- First gear of a 48:1 gearbox, carried on the motor's shaft.
- Datum: the motor's front face.
- Shaft: 2 mm steel with a knurled end, reaching 9 mm.
- Mate: acetal crown gear with 24 face teeth, module 0.5, 20°. The teeth lie between 7.0 and 8.3 mm from the datum, with their tips 2.0 mm and their roots 3.0 mm from the shaft's axis; ratio 24:9.
- The motor is pushed in with this gear already on it, through a 6.2 mm hole in a wall that ends at 2.2 mm.
- Nothing beyond the shaft's end may be touched: another gear turns from 10.7 mm on.
- About 10,000 rpm; up to 0.0057 N m at stall (6 V x 1 A / 1047 rad/s).
- 20,000 a year.

Nine teeth follow from the ratio, and they have to pass a 6.2 mm hole. The tip diameter is 5.65 mm, so they do. In mesh, their tips clear the crown's roots by 0.175 mm, and the crown's tips clear theirs by as much.

So small a gear has little material round its shaft. Shifting the teeth by +0.3 puts their roots at a radius of 1.82 mm, which leaves 0.85 mm of wall over the bore and thicker teeth at the root.

The bore is 1.94 mm, a press fit on the knurled 2 mm shaft. Nylon stretches over it without cracking, and it runs quietly against acetal. The mesh uses only 1.3 mm of length. The gear is 5 mm long, from 4 to 9 mm, to give the press fit its grip, and it stays 1.8 mm clear of the wall. A 0.15 mm chamfer on the motor's side starts it on the shaft. The teeth run the full length, so the moulding draws straight out.

The model, in build123d:

```python
"""Motor pinion. z = 0 is its end toward the motor, 4 mm from the motor's front face."""

import math
from build123d import *

UP = (Align.CENTER, Align.CENTER, Align.MIN)
MODULE, PRESSURE, BACKLASH, ROOT_R = 0.5, math.radians(20), 0.1, 0.15
MOTOR_PINION = (9, 0.3, 0.85, 1.15)
PINION_L, PINION_PRESS = 5, 0.06  # on the motor's knurled shaft end
MOTOR_SHAFT = 2


def involute(angle):
    return math.tan(angle) - angle


def tooth_angle(teeth, shift, r):
    """Half the angle that an involute tooth spans at radius r."""
    pitch = MODULE * teeth / 2
    thick = MODULE * (math.pi / 2 + 2 * shift * math.tan(PRESSURE)) - BACKLASH / 2
    return thick / (2 * pitch) + involute(PRESSURE) - involute(math.acos(min(pitch * math.cos(PRESSURE) / r, 1)))


def gear_outline(teeth, shift, addendum, dedendum):
    """A spur gear with one tooth on +x."""
    pitch = MODULE * teeth / 2
    root, tip = pitch - MODULE * (dedendum - shift), pitch + MODULE * (addendum + shift)
    start = max(root, pitch * math.cos(PRESSURE))
    radii = [start + (tip - start) * f for f in (0, 0.2, 0.55, 1)]
    at = lambda r, a: (r * math.cos(a), r * math.sin(a))
    flanks = [[at(r, s * tooth_angle(teeth, shift, r)) for r in radii] for s in (-1, 1)]
    with BuildSketch() as tooth:
        with BuildLine():
            for flank in flanks:
                Spline(*flank)
            ThreePointArc(flanks[0][-1], (tip, 0), flanks[1][-1])
            feet = [at(root - 0.3, s * tooth_angle(teeth, shift, start)) for s in (-1, 1)]
            Polyline(flanks[0][0], *feet, flanks[1][0])
        make_face()
    with BuildSketch() as gear:
        Circle(root)
        with PolarLocations(0, teeth):
            add(tooth.sketch)
        fillet([v for v in gear.vertices() if Vector(v).length < root + 0.001], ROOT_R)
    return gear.sketch


with BuildPart() as pinion:
    extrude(gear_outline(*MOTOR_PINION), PINION_L)
    Cylinder((MOTOR_SHAFT - PINION_PRESS) / 2, PINION_L, align=UP, mode=Mode.SUBTRACT)
    chamfer(pinion.faces().sort_by(Axis.Z)[0].inner_wires()[0].edges(), 0.15)

result = pinion.part
```
